- Small gear on a geared stepper motor. One turns a camera turret and another tilts the camera, and both should be the same piece.
- Mating gears: acetal, module 0.8, 5 mm wide, their teeth thinned by 0.1 mm at the pitch circle. One has 60 teeth at 30.8 mm centres, the other 41 teeth at 23.2 mm.
- Shaft: 5 mm, with two flats 3 mm apart from 2.5 to 8 mm above the motor's face. The mating gears run from 2.5 to 7.5 mm.
- Torque: 0.013 N m, often reversing. Lost motion shows in the picture.
- It must run quietly and without grease, next to a lens and a clear dome.
- 80 a year.

Both pairs of centres give the same answer, 17 teeth, so one pinion does serve both places.

Greaseless running beside a lens points to acetal, which runs dry and is quieter than metal. Against itself it wears faster than against nylon, but the load allows it: 0.013 N m at 6.8 mm radius is 1.9 N on a tooth.

Play on the shaft would shake the picture. The slot is therefore 2.96 mm wide on 3 mm flats, and the pinion is pressed on. That also saves a hub and a set screw, for which the 5 mm width leaves no room. Only the flats grip, but the shaft's round sides must centre the pinion along the slot. A slot with round ends, 6.5 mm long, would leave 0.75 mm free at each end, and the pinion could be pressed on out of true. This one has square ends 5.02 mm apart, which leave 0.01 mm at each side of the shaft. Its corners have the 0.5 mm radius of a 1 mm cutter, and clear the edges of the shaft's flats. At least 3 mm of solid plastic remains between the slot and the teeth. The blank is turned, the slot milled, and the teeth hobbed.

Play between the teeth shakes the picture too. Were the pinion's teeth thinned by 0.1 mm, like those of the mating gears, there would be 0.2 mm of play, which lets the turret turn by 0.5 degrees and the camera tilt by 0.7. They therefore have their full thickness, 1.26 mm at the pitch circle. That halves the lost motion, to 0.24 and 0.35 degrees, and leaves the 0.1 mm of the mating gears to keep the teeth from binding. Centres 0.14 mm too close would use it up, and the motor can shift by 0.2 mm on its screws, while the camera's journals can sink 0.15 mm towards the pinion. Each motor is therefore set before its screws are tightened, with the camera resting on its journals, so that a trace of play can be felt all along the gear's travel. Each move should end from the same side, to take up the rest.

The part in FreeCAD (millimetres):

```python
"""Stepper pinion. z = 0 is its lower face, 2.5 mm above the motor's face."""

import math
import FreeCAD as App
import Part
from FreeCAD import Vector

BACKLASH = 0  # full teeth: the mating gears' thinner ones leave the play
CAMERA_GEAR_W = 5
CAMERA_MODULE = 0.8
STEPPER_TEETH = 17
STEPPER_SLOT = (5.02, 2.96, 0.5)  # length, which centres the pinion; width, tight on the flats; corner radius, for a 1 mm cutter
Z = Vector(0, 0, 1)
SIDES = (-1, 1)


def polar(radius, angle):
    return radius * math.cos(math.radians(angle)), radius * math.sin(math.radians(angle))


def half_tooth(module, teeth, radius, backlash):
    """Half the angle, in degrees, of a 20 degree involute tooth at a radius."""
    involute = lambda a: math.tan(a) - a
    pitch, pressure = module * teeth / 2, math.radians(20)
    roll = math.acos(min(pitch * math.cos(pressure) / radius, 1))
    return math.degrees((math.pi * module / 2 - backlash) / (2 * pitch) + involute(pressure) - involute(roll))


def gear_outline(module, teeth):
    """Involute spur teeth, the first one on +x."""
    pitch = module * teeth / 2
    root, tip = pitch - 1.25 * module, pitch + module
    foot = max(root, pitch * math.cos(math.radians(20)))
    radii = (foot, (foot + tip) / 2 - 0.15 * module, tip)
    flank = [(r, half_tooth(module, teeth, r, BACKLASH)) for r in radii]
    edges = []
    for k in range(teeth):
        at = lambda r, a: Vector(*polar(r, 360 * k / teeth + a), 0)
        edges += [Part.Arc(*[at(r, side * a) for r, a in flank]).toShape() for side in SIDES]
        edges += [Part.makeLine(at(tip, -flank[2][1]), at(tip, flank[2][1])), Part.makeLine(at(root, flank[0][1]), at(root, 360 / teeth - flank[0][1]))]
        if foot > root:
            edges += [Part.makeLine(at(root, side * flank[0][1]), at(foot, side * flank[0][1])) for side in SIDES]
    return Part.Face(Part.Wire(Part.sortEdges(edges)[0]))


pinion = gear_outline(CAMERA_MODULE, STEPPER_TEETH).extrude(Z * CAMERA_GEAR_W)

length, width, corner = STEPPER_SLOT
slot = Part.makeBox(length, width, CAMERA_GEAR_W, Vector(-length / 2, -width / 2, 0))
slot = slot.makeFillet(corner, [e for e in slot.Edges if e.BoundBox.ZLength > CAMERA_GEAR_W / 2])

result = pinion.cut(slot)
Part.show(result)
```
